A robot's forearm hangs on a crossed roller bearing, 120 × 150 × 16. Its inner ring sits on a turned hub and must be held there from the gearbox side.

- The hub ends 0.2 mm below the ring's face. It has twelve M4 threads on a 112 mm circle.
- The inner ring's face runs from 120 to 130 mm; the outer ring must not be touched.
- A gearbox output, 100 mm across, passes through the middle and turns with the hub.
- The gearbox's fixed housing stands 6 mm from the bearing's face. Nothing may rub.
- Tilting moment to design for: 1,030 N m, the elbow drive's peak.
- The space is filled with grease. 400 a year.

Only 6 mm lies between the bearing and a housing that doesn't turn. A 4 mm plate under M4 cap heads would stand 8 mm high, so the screws are countersunk. The ring then leaves 2 mm free.

It is laser-cut from 4 mm S700MC, countersunk and zinc-plated. The outside is 127 mm, so it bears on 3.5 mm of the inner ring and stays off the outer one. The 100.5 mm bore clears the gearbox output. Because the hub ends 0.2 mm low, the plate presses on the bearing first; as the screws are tightened, its inner edge tips down onto the hub.

Twelve screws share the tilting moment. At the most loaded one the bearing pushes on the plate with 4 × 1,030 / (12 × 0.112) = 3.1 kN. The plate's inner edge rests on the hub 5.75 mm inside the screws, and the middle of its seat on the bearing lies 5.75 mm outside them, so that screw carries twice as much: 6.2 kN, or about 700 MPa in an M4 thread. On the line of the screws the plate bends to 3,100 × 5.75 / ((29 − 4.5) × 4² / 6) = 270 MPa, and the countersinks raise that to about 300 MPa.

S235 yields at 235 MPa, so a plate of it would be overloaded by more than a quarter at the peak. S700MC yields at 700 MPa, 2.3 times the stress, at the same 4 mm. The screws are of class 12.9, unplated: with a countersunk head, an M4 of class 8.8 breaks at about 5.6 kN, short of the 6.2 kN, and one of class 12.9 at about 8.6 kN. The peak case is still to be tested.

The part in build123d (millimetres):

```python
"""Bearing retainer, of S700MC. Its countersunk M4 screws are of class 12.9, unplated."""

import math
from collections import namedtuple
from build123d import *

FRONT, REAR, LEFT, RIGHT, UP, DOWN = (Vector(v) for v in ((1, 0, 0), (-1, 0, 0), (0, 1, 0), (0, -1, 0), (0, 0, 1), (0, 0, -1)))
PITCH = {3: 0.5, 4: 0.7, 5: 0.8, 6: 1, 8: 1.25, 10: 1.5, 12: 1.75}
TAP_DRILL = {3: 2.5, 4: 3.3, 5: 4.2, 6: 5, 8: 6.8, 10: 8.5, 12: 10.2}
CLEAR = {3: 3.4, 4: 4.5, 5: 5.5, 6: 6.6, 8: 9, 10: 11, 12: 13.5}
Holes = namedtuple("Holes", "points out d depth kind sunk through", defaults=("plain", None, False))


def facing(at, out):
    """The plane at a point that looks along out."""
    return Plane(Vector(at), x_dir=LEFT if abs(out.X) > 0.99 else FRONT - out * out.X, z_dir=out)


def polar(r, degrees, centre=(0, 0)):
    return centre[0] + r * math.cos(math.radians(degrees)), centre[1] + r * math.sin(math.radians(degrees))


def circle_of(at, out, pcd, count, first=0):
    """Points on a bolt circle."""
    return [facing(at, out).from_local_coords(polar(pcd / 2, first + k * 360 / count)) for k in range(count)]


def chamfered(corners):
    """Corners (u, v, -c) become the two ends of a chamfer of c."""
    out = []
    for k, c in enumerate(corners):
        if len(c) > 2 and c[2] < 0:
            for other in (corners[k - 1], corners[(k + 1) % len(corners)]):
                share = -c[2] / math.dist(c[:2], other[:2])
                out.append((c[0] + (other[0] - c[0]) * share, c[1] + (other[1] - c[1]) * share))
        else:
            out.append(c)
    return out


def outline(corners):
    """A sketch through corners (u, v); a third number rounds a corner, or chamfers it if negative."""
    corners = chamfered(corners)
    if sum(a[0] * b[1] - b[0] * a[1] for a, b in zip(corners, [*corners[1:], corners[0]])) < 0:
        corners = corners[::-1]
    with BuildSketch() as sketch:
        Polygon(*[c[:2] for c in corners], align=None)
        for u, v, radius in (c for c in corners if len(c) > 2):
            fillet(sketch.vertices().sort_by_distance((u, v, 0))[0], radius)
    return sketch.sketch


def spin(profile, at=(0, 0, 0), out=UP, mode=Mode.ADD):
    """Revolves a profile of (radius, height) about the line through at."""
    plane = facing(at, out)
    revolve(Plane(plane.origin, x_dir=plane.x_dir, z_dir=-plane.y_dir) * outline(profile), Axis(plane.origin, out), mode=mode)


def drilled_depth(h):
    """A blind hole is drilled three pitches deeper than it is tapped, and 1 deeper than it is reamed."""
    return h.depth + (0 if h.through or h.kind == "plain" else 3 * PITCH[h.d] if h.kind == "tapped" else 1)


def drill_size(h):
    return TAP_DRILL[h.d] if h.kind == "tapped" else round(h.d - 0.2, 1) if h.kind == "reamed" else h.d


def holes(*features):
    for h in features:
        r, depth = h.d / 2, drilled_depth(h)
        core = drill_size(h) / 2 if depth > h.depth else r
        bottom = [(0, -depth - (0 if h.through else core * math.tan(math.radians(31)))), (core, -depth)] + [(core, -h.depth), (r, -h.depth)] * (core < r)
        mouth = [(r, 0)] if not h.sunk else [(r, -h.sunk[1]), (h.sunk[0] / 2, -h.sunk[1]), (h.sunk[0] / 2, 0)] if h.sunk[1] else [(r, r - h.sunk[0] / 2),
                (h.sunk[0] / 2, 0)]
        with BuildPart(mode=Mode.PRIVATE) as tool:
            spin([*bottom, *mouth, (0, 0)])
        add([facing(p, h.out) * tool.part for p in h.points], mode=Mode.SUBTRACT)


Wave = namedtuple("Wave", "od flange pcd screw screws body output out_pcd out_screw out_screws")
ROLL_UNIT = Wave(140, 10, 128, 5, 12, 116, 100, 88, 6, 8)
ROLL_BEARING = (120, 150, 16)


def ring_of(z, out, pcd, count, d, depth, first=0, **how):
    return Holes(circle_of((0, 0, z), out, pcd, count, first), out, d, depth, **how)


RETAINER_T, RETAINER_PCD = 4, 112
RETAINER_HOLES = ring_of(RETAINER_T, UP, RETAINER_PCD, 12, CLEAR[4], RETAINER_T, 15, sunk=(9.2, 0), through=True)


def rounds(points, d):
    with Locations(*[tuple(p)[:2] for p in points]):
        Circle(d / 2, mode=Mode.SUBTRACT)


def plate(sketch, thickness, *features):
    with BuildPart() as piece:
        extrude(sketch, thickness, dir=UP)
        holes(*features)
    return piece.part


def ring_flat(bore, d, points=(), hole=0):
    with BuildSketch() as flat:
        Circle(d / 2)
        rounds([(0, 0)], bore)
        if points:
            rounds(points, hole)
    return flat.sketch


RETAINER_FLAT = (ROLL_UNIT.output + 0.5, ROLL_BEARING[0] + 7)

result = plate(ring_flat(*RETAINER_FLAT), RETAINER_T, RETAINER_HOLES)
```
